In a robot's gear case, a short pinion shaft drives a large wheel. The play between them must be set after the case is shut, by moving the shaft at least 0.25 mm either way. Design the piece that holds each of its two bearings and does this.

Each piece sits in a blind 66 mm bore. The bearing is a cylindrical roller, 25 by 52 by 15 mm, and its outer end stands 5 mm above the bore's floor. Only the outer ring may touch your piece. A 12.7 mm hexagon spindle runs through both bores on their centre line; a fitter turns it from outside, and both pieces must turn together and by the same amount. Each bearing brings up to 10 kN. Gear oil all round; 800 pieces a year.

Turning is the only movement the fitter has, so the sleeve is eccentric: the bearing's seat lies 0.3 mm off the centre of the outside. From mid-setting, a quarter turn either way moves the shaft 0.3 mm.

It is turned from C45 and 19 mm long. The outside is ground to 65.97 mm, so it slides round in its bore. The seat is fine bored to 51.98, a light press for the outer ring, and leaves at least 6.7 mm of wall. Under 10 kN the ring presses on it with 10,000/(52 × 14) = 14 MPa.

The floor puts the bearing at 5 mm. A recess 44 mm wide and 1 deep keeps the inner ring free. The hexagon is broached to 12.9 mm, so it slips over the spindle. A small drilled mark shows where the throw points, so that both sleeves go on alike.

The model, in CadQuery:

```python
"""Step sleeve."""

import math
import cadquery as cq

TIGHT = 0.02

STEP_BEARING = (25, 52, 15)
STEP_SLEEVE_D = 66
STEP_SLEEVE_L = 19
STEP_SLEEVE_FLOOR = 5
STEP_THROW = 0.3
SPINDLE_FLATS = 12.7
SLEEVE_FLATS = 12.9
CHAMFER = 0.4
LEAD = 0.5

outer_r = (STEP_SLEEVE_D - 0.03) / 2
inner_r = SPINDLE_FLATS / 2
recess_r = 44 / 2
recess_z = STEP_SLEEVE_FLOOR - 1
bearing_r = (STEP_BEARING[1] - TIGHT) / 2

# a piece from bar
piece = (
    cq.Workplane("XZ")
    .polyline([
        (inner_r + CHAMFER, 0),
        (outer_r - CHAMFER, 0),
        (outer_r, CHAMFER),
        (outer_r, STEP_SLEEVE_L - CHAMFER),
        (outer_r - CHAMFER, STEP_SLEEVE_L),
        (recess_r, STEP_SLEEVE_L),
        (recess_r, recess_z),
        (inner_r + CHAMFER, recess_z),
        (inner_r, recess_z - CHAMFER),
        (inner_r, CHAMFER),
    ])
    .close()
    .revolve(360, (0, 0), (0, 1))
)

# bearing seat, off centre by the throw, with a chamfer at the mouth
seat = (
    cq.Workplane("XZ", origin=(STEP_THROW, 0, 0))
    .polyline([
        (0, STEP_SLEEVE_FLOOR),
        (bearing_r, STEP_SLEEVE_FLOOR),
        (bearing_r, STEP_SLEEVE_L - LEAD),
        (bearing_r + LEAD, STEP_SLEEVE_L),
        (0, STEP_SLEEVE_L),
    ])
    .close()
    .revolve(360, (0, 0), (0, 1))
)

# marks the throw
mark = (
    cq.Workplane("XZ", origin=(29.5, 0, STEP_SLEEVE_L))
    .polyline([(0, 0), (3 / 2, 0), (3 / 2, -2), (0, -2 - 0.3 * 3)])
    .close()
    .revolve(360, (0, 0), (0, 1))
)

hexagon = (
    cq.Workplane("XY")
    .polygon(6, SLEEVE_FLATS / math.cos(math.pi / 6))
    .extrude(STEP_SLEEVE_FLOOR)
)

result = piece.cut(seat).cut(mark).cut(hexagon)
```
